The part links a robot's body to the rear of its shank and so steers the shank as the leg folds. It isn't driven. The same piece should serve left and right, 6,000 a year in all.

Two parallel pivots, 48.5 mm apart, each take a flanged plain bush, 6 mm outside, 3 mm long under a 10 mm flange. The pivots leave 3.24 mm for the link's thickness and its end float. Taking the upper pivot as datum: a cover's edge runs 5.5 mm above it in the link's own plane. Near the lower pivot, the edge of the neighbouring link comes within 6.0 mm of the pivot's centre when the leg stands tall.

When the robot leans sideways with a load on top, the link is pulled with about 14 N. When a child squeezes the wheels together, its share is about 0.5 N m of bending out of its plane. Indoor use.

The 14 N pull is nothing for any metal strip; the sideways bending decides. I use 3.04 mm 6061-T6 sheet, laser cut and anodised black. A flat piece can be turned over, so it fits both legs.

The eyes have a radius of 5 mm. That clears the cover above by 0.5 mm and the neighbouring link by 1 mm, and it backs the full bush flange. Both bores are reamed to 5.97 mm for a light press on the bushes.

Between the eyes runs a bar 4 mm wide, flush with one side of them. Three slots of 10 x 1.4 mm lie along it; they are too narrow for our laser to cut cleanly, so they are milled. Beside a slot 2.6 mm of width remains: 500 N mm over 2.6 x 3.04² / 6 = 4.0 mm³ gives 125 MPa, about half the yield.

The model, in CadQuery:

```python
"""Rocker."""

import math
import cadquery as cq

ROCKER_L = 48.5
LINK_T = 3.04
EYE_R = 5
ROCKER_W, ROCKER_LEAVE, ROCKER_SLOT, ROCKER_SLOT_PITCH = 4, 25, (10, 1.4), 12.8
PLAIN_BEARING = (5, 6, 3.5, 10, 0.5)  # bore, outside, length, flange, its thickness


def polar(r, angle, about=(0, 0)):
    return (about[0] + r * math.cos(math.radians(angle)), about[1] + r * math.sin(math.radians(angle)))


LINK_SEAT_D = PLAIN_BEARING[1] - 0.03

edge, leave = EYE_R - ROCKER_W, ROCKER_LEAVE
root = (EYE_R + edge * math.sin(math.radians(leave))) / math.cos(math.radians(leave))
middle = (90 + 360 - leave) / 2
far_eye = (ROCKER_L, 0)

ROCKER_SLOTS = [(ROCKER_L / 2 + k * ROCKER_SLOT_PITCH, EYE_R - ROCKER_W / 2) for k in (-1, 0, 1)]

rocker = (
    cq.Workplane("XY")
    .moveTo(0, EYE_R)
    .threePointArc(polar(EYE_R, middle), polar(EYE_R, -leave))
    .lineTo(root, edge)
    .lineTo(ROCKER_L - root, edge)
    .lineTo(*polar(EYE_R, 180 + leave, far_eye))
    .threePointArc(polar(EYE_R, 180 - middle, far_eye), (ROCKER_L, EYE_R))
    .close()
    .extrude(LINK_T)
    # the roots where the eyes run into the bar
    .edges("|Z")
    .filter(lambda e: abs(e.Center().y - edge) < 0.01)
    .fillet(1.5)
    .faces(">Z")
    .workplane(origin=(0, 0, LINK_T))
    .pushPoints(ROCKER_SLOTS)
    .slot2D(*ROCKER_SLOT)
    .cutThruAll()
    .pushPoints([(0, 0), far_eye])
    .hole(LINK_SEAT_D)
)

result = rocker
```
